- Final gear and output shaft of a toy robot's track gearbox; two per robot, 80,000 a year.
- Datum: its axis, at the lower edge of its teeth. Heights go outward.
- Driving pinion: module 0.6, 10 teeth, shifted by +0.35, axis 15.85 mm away, top at 3.8 mm. Ratio 4.3:1.
- Inner support: a fixed 2.0 mm steel pin, top at 7.6 mm. Another gear on it ends at 0.7 mm, 7.5 mm across.
- Roof of the box at 4.1 mm, with an 8.6 mm opening.
- Outer support: a sleeve with a bore of 8.08 mm, from 11.8 to 17.8 mm.
- Hub beyond the sleeve: takes the torque from 18.0 to 23.3 mm and is held by a 2 mm tapping screw that reaches down to 14.8 mm.
- Torque 0.37 N m peak. The track pulls sideways with 15 N at 33.7 mm.
- Greased, indoor.

Gear and shaft could be two pieces, but the joint between them would carry the full torque in very little room. I mould them as one, in glass-filled nylon.

The 43 teeth see 0.37 / 0.0129 = 29 N, about 42 MPa at the root with a form factor of 0.3. The shaft leaves the box at 8.3 mm and narrows to an 8.0 mm journal just below the sleeve. The journal has no draft, so it bears over its whole length.

Beyond it a 5.4 mm square drives the hub. Torsion there is 370 / (0.208 × 5.4³) = 11 MPa. The sideways pull adds 15 × 15.7 / 26 = 9 MPa of bending.

From below, a 2.08 mm bore runs on the steel pin and ends short of the screw's pilot hole, so the shaft is solid between them. A recess 0.9 mm deep in the gear's underside clears the neighbouring gear's end by 0.2 mm.

The part in CadQuery (millimetres):

```python
"""Motor output gear, its axis on z, which runs outward. The brief's datum, the lower edge of the teeth, lies at z = 34.2."""

import math
import cadquery as cq

DRAFT = 0.6
LEAD_IN = 0.3


def polar(radius, degrees):
    return radius * math.cos(math.radians(degrees)), radius * math.sin(math.radians(degrees))


def level(z):
    return cq.Workplane("XY", origin=(0, 0, z))


PRESSURE, BACKLASH, SHIFT = math.radians(20), 0.12, 0.35
WHEEL = 43
MOTOR_MODULE = 0.6
GEAR_PIN = 2
GEAR_PLAY = 0.08


def teeth(plane, module, count, shift=0.0):
    """Outline of a gear with involute teeth, the first on +x."""
    involute = lambda angle: math.tan(angle) - angle
    pitch = module * count / 2
    base, root, tip = pitch * math.cos(PRESSURE), pitch - module * (1.25 - shift), pitch + module * (shift + (0.85 if shift > 0 else 1))
    half = lambda r: math.degrees((math.pi / 2 + 2 * shift * math.tan(PRESSURE) - BACKLASH) / count + involute(PRESSURE) - involute(math.acos(min(base / r, 1))))
    foot = max(base, root)
    middle = 0.6 * foot + 0.4 * tip
    step = 360 / count
    outline = plane.moveTo(*polar(root, -half(foot)))
    for i in range(count):
        turn = i * step
        outline = (
            outline.lineTo(*polar(foot, turn - half(foot)))
            .threePointArc(polar(middle, turn - half(middle)), polar(tip, turn - half(tip)))
            .lineTo(*polar(tip, turn + half(tip)))
            .threePointArc(polar(middle, turn + half(middle)), polar(foot, turn + half(foot)))
            .lineTo(*polar(root, turn + half(foot)))
            .threePointArc(polar(root, turn + step / 2), polar(root, turn + step - half(foot)))
        )
    return outline.close()


SCREW_PILOT = 1.55
BOX_DECK = (26.2, 27.9)
BOX_BEARING = 46
BOX_BOSS_TOP = 52
SHAFT_RIM, SHAFT_WEB, SHAFT_TOP, SHAFT_D, SHAFT_SQUARE, SHAFT_END = 34.2, 35.1, 38.1, 8, 5.4, 57.5
OUTPUT_PIN_FOOT, OUTPUT_PIN_LONG = BOX_DECK[0] - 2.4, 18

piece = teeth(level(SHAFT_RIM), MOTOR_MODULE, WHEEL, -SHIFT).extrude(SHAFT_TOP - SHAFT_RIM)
piece = piece.cut(level(SHAFT_RIM).circle(19 / 2).extrude(SHAFT_WEB - SHAFT_RIM, taper=DRAFT))
piece = piece.union(level(SHAFT_TOP).circle((SHAFT_D + 0.3) / 2).extrude(BOX_BEARING - 0.2 - SHAFT_TOP, taper=DRAFT))

# the journal
journal = level(BOX_BEARING - 0.2).circle(SHAFT_D / 2).extrude(BOX_BOSS_TOP - BOX_BEARING + 0.4)
piece = piece.union(journal.faces(">Z").edges().chamfer(LEAD_IN))

square = cq.Sketch().rect(SHAFT_SQUARE, SHAFT_SQUARE).vertices().fillet(0.6)
piece = piece.union(level(BOX_BOSS_TOP + 0.2).placeSketch(square).extrude(SHAFT_END - BOX_BOSS_TOP - 0.2, taper=DRAFT))

# the pin's seat grips or guides: it has a lead-in and no draft
seat_r = (GEAR_PIN + GEAR_PLAY) / 2
seat_end = OUTPUT_PIN_FOOT + OUTPUT_PIN_LONG + 0.5
seat = (
    cq.Workplane("XZ")
    .polyline([
        (0, SHAFT_WEB),
        (seat_r + LEAD_IN, SHAFT_WEB),
        (seat_r, SHAFT_WEB + LEAD_IN),
        (seat_r, seat_end),
        (0, seat_end),
    ])
    .close()
    .revolve(360, (0, 0, 0), (0, 1, 0))
)
piece = piece.cut(seat)

# the screw's pilot hole widens toward its mouth by the draft
piece = piece.cut(level(BOX_BEARING).circle(SCREW_PILOT / 2).extrude(SHAFT_END + 0.1 - BOX_BEARING, taper=-DRAFT))

result = piece
```
